This shaft turns a valve's ball from outside. Heights are from the ball's centre.

The ball has a slot 14 mm wide, its floor at 47 mm and the ball's top at 60; a 4 mm vent opens in the middle of that floor. Above it the body has a 34.8 mm recess with its roof at 69.5 mm, lined by a 1.5 mm thrust washer, then a 22.5 mm hole. Bushes for a 22 mm shaft sit at 72 to 80 and 105 to 113 mm. On top goes a coupling whose socket is 17 mm across flats, 22.4 mm long and 24 mm deep, with its mouth at 141.5 mm and its flats parallel to the slot's sides.

Normal torque is 90 N m; a jammed ball meets 320. Pressure of up to 29 bar must never push the shaft out. PTFE isolates it, so two sprung plungers, 4 x 7 mm, must earth ball to shaft and shaft to body. Solvents, acid wash water, 800 a year.

Safety decides the layout: the stem goes in from inside the body, and its 34 mm collar can't follow it through the 22.5 mm hole. 

Strength decides the material. At 320 N m the 22 mm shank sees 16 × 320,000 / (π × 22³) = 153 MPa in shear, and annealed 316 would yield at about 120. The top flats are 16.9 mm apart; counted only as a round bar of that size they see 338 MPa. 17-4PH aged to 725 MPa yields in shear at about 420.

The tang is milled from the same 34 mm diameter as the collar, 13.9 mm thick, so it slides in the ball's slot. 

One plunger hole enters the tang's end, 8 mm off centre, and the other the collar's rim. Each plunger bridges a 0.4 mm gap to bare metal.

The stem is turned from bar, then milled, and the holes are reamed.

The model, in build123d:

```python
"""Stem."""

from math import radians, tan
from build123d import *

BREAK = 0.4  # chamfer on the cut edges that a hand meets
SLOT_W = 14
SLOT_Z = 47
STEM_R = 11
STEM_TOP = 165.5
STEM_FLATS = 17
COLLAR_R = 17
COLLAR_Z = 61
COLLAR_TOP = 68
TANG_Z = SLOT_Z + 0.4
PLUNGER_D = 4
PLUNGER_L = 7
PLUNGER_X = 8
SOCKET_DEEP = 24
PLAY = 0.1
UP = (Align.CENTER, Align.CENTER, Align.MIN)
ALONG_X = Plane(origin=(0, 0, 0), x_dir=(0, 1, 0), z_dir=(0, 0, -1))  # sketch x is the radius, sketch y runs along X


def section(points):
    """Half section of a round piece from (radius, height) points; a third number rounds that corner."""
    with BuildSketch(mode=Mode.PRIVATE) as half:
        with BuildLine():
            Polyline([p[:2] for p in points], close=True)
        make_face()
        for p in points:
            if len(p) > 2:
                fillet(half.vertices().sort_by_distance((*p[:2], 0))[0], p[2])
    return half.sketch


def turned(points, axis=Axis.Z):
    with BuildPart(mode=Mode.PRIVATE) as piece:
        with BuildSketch(Plane.XZ if axis == Axis.Z else ALONG_X):
            add(section(points))
        revolve(axis=axis)
    return piece.part


def drilled(d, depth, tap=0, tap_depth=0, broken=False):
    """A blind hole down from z = 0, with the drill's point, and a reamed length or a thread at its major diameter."""
    mouth = [(tap / 2, 0), (tap / 2, -tap_depth), (d / 2, -tap_depth)] if tap else [(d / 2, 0)]
    if broken:
        mouth[:1] = [(tap / 2 + BREAK, 0), (tap / 2, -BREAK)]
    return turned([(0, 0), *mouth, (d / 2, -depth), (0, -depth - d / 2 * tan(radians(20)))])


STEM_OUTSIDE = [(COLLAR_R - 0.5, TANG_Z), (COLLAR_R, TANG_Z + 0.5), (COLLAR_R, COLLAR_TOP), (STEM_R, COLLAR_TOP), (STEM_R, STEM_TOP - 1), (STEM_R - 1, STEM_TOP)]
STEM_FLATS_Z, PLUNGER_Z = STEM_TOP - SOCKET_DEEP - 1, (COLLAR_Z + COLLAR_TOP) / 2
PLUNGER_DRILL, PLUNGER_REAM = (PLUNGER_D - 0.2, PLUNGER_L + 0.5), PLUNGER_D - 0.03
PLUNGERS = [Location((0, COLLAR_R, PLUNGER_Z), (-90, 0, 0)), Location((PLUNGER_X, 0, TANG_Z), (180, 0, 0))]


def flats(across, z, height):
    """What a mill takes away to leave two flats that face along Y."""
    with BuildPart(mode=Mode.PRIVATE) as cut:
        with Locations((0, across / 2 + 10, z), (0, -across / 2 - 10, z)):
            Box(60, 20, height, align=UP)
    return cut.part


hole = drilled(*PLUNGER_DRILL, PLUNGER_REAM, PLUNGER_L)
with BuildPart() as stem:
    add(turned([(0, TANG_Z), *STEM_OUTSIDE, (0, STEM_TOP)]))
    add(flats(SLOT_W - PLAY, TANG_Z, COLLAR_Z - TANG_Z), mode=Mode.SUBTRACT)
    add(flats(STEM_FLATS - PLAY, STEM_FLATS_Z, SOCKET_DEEP + 1), mode=Mode.SUBTRACT)
    with Locations(*PLUNGERS):
        add(hole, mode=Mode.SUBTRACT)

result = stem.part
```
